A power supply's front handle turns on two of these, so we need 120,000 a year.

Each goes into a steel cheek with an M3 thread 2 mm deep, where thread locker keeps the turning handle from loosening it. Taking the cheek's outer face as zero, a spring washer with a 4.3 mm bore lies from 0 to about 0.5 mm. The handle's arm follows, from 0.6 to 3.0 mm. Its hole is 4.1 mm, with a 90° countersink that opens to 5.8 mm at the outer face. Nothing may stand out past 3.0 mm, as the bay's wall is close.

The handle must turn freely through 60° after the screw is fully tight, with the washer giving it some friction. When the module is driven home, one pivot may carry the full 80 N across its axis. The screw is fitted from outside with a cross-head driver.

The screw has to be tight while the arm still turns, so a 4 mm shoulder seats on the cheek and the arm runs on it. The washer presses the arm out against the flat head, which is 5.5 mm across and ends at 2.85 mm. The arm's countersink is 5.8 mm wide at its outer face, so under a head that ended at 3.0 mm the arm could move out (5.8 - 5.5) / 2 = 0.15 mm before it met the head. It would then stand at 3.15 mm, which is 0.15 mm too far. With the head 0.15 mm lower, the arm stops at 3.0 mm. Its inner face is then 0.6 mm from the cheek, and the washer is about 0.5 mm thick when flat, so 0.1 mm is left and the arm isn't clamped.

At this number it is cold headed from low-carbon steel, with a rolled thread, and zinc plated. A rolled thread can't run right up to a shoulder. A relief of 2.3 mm diameter, 0.5 mm long, takes its end, so the shoulder seats fully.

That relief is the weakest section. The load acts about 2 mm from it: 80 x 2 / (π x 2.3³ / 32) = 134 MPa, which the steel bears easily. The thread beyond it is 2.5 mm long and comes out at the cheek's far side. The cross recess is 1.2 mm deep.

The model, in CadQuery:

```python
"""Pivot screw."""

import cadquery as cq

NOSE_X = 47.5
PIVOT_D = 4
PIVOT_HEAD = 5.5
HANDLE_X = 50.5
ARM_SINK = 5.8  # the arm's countersink, across its outer face


def cross(span, width):
    """The outline of a cross recess."""
    arm = [(span / 2, -width / 2), (span / 2, width / 2), (width / 2, width / 2)]
    return [p for x, y in ((1, 0), (0, 1), (-1, 0), (0, -1)) for p in [(u * x - v * y, u * y + v * x) for u, v in arm]]


def recess(z, outline, depth):
    return cq.Workplane("XY", origin=(0, 0, z)).polyline(outline).close().extrude(-depth)


# The head ends below the arm's outer face, so the arm meets it before it stands out
PIVOT_L, PIVOT_THREAD, PIVOT_RECESS = HANDLE_X - NOSE_X - (ARM_SINK - PIVOT_HEAD) / 2, 3, (cross(2.8, 0.7), 1.2)
RELIEF_D, RELIEF_L = 2.3, 0.5  # the thread runs out in it, so the shoulder seats on the cheek


def pivot_profile(shank=3):
    cone = (PIVOT_HEAD - PIVOT_D) / 2
    return [(0, -PIVOT_THREAD), (shank / 2 - 0.3, -PIVOT_THREAD), (shank / 2, 0.3 - PIVOT_THREAD),
            (shank / 2, -RELIEF_L), (RELIEF_D / 2, -RELIEF_L), (RELIEF_D / 2, 0), (PIVOT_D / 2, 0),
            (PIVOT_D / 2, PIVOT_L - cone), (PIVOT_HEAD / 2, PIVOT_L), (0, PIVOT_L)]


screw = (
    cq.Workplane("XZ")
    .polyline(pivot_profile())
    .close()
    .revolve(360, (0, 0, 0), (0, 1, 0))
    .cut(recess(PIVOT_L, *PIVOT_RECESS))
)

result = screw
```
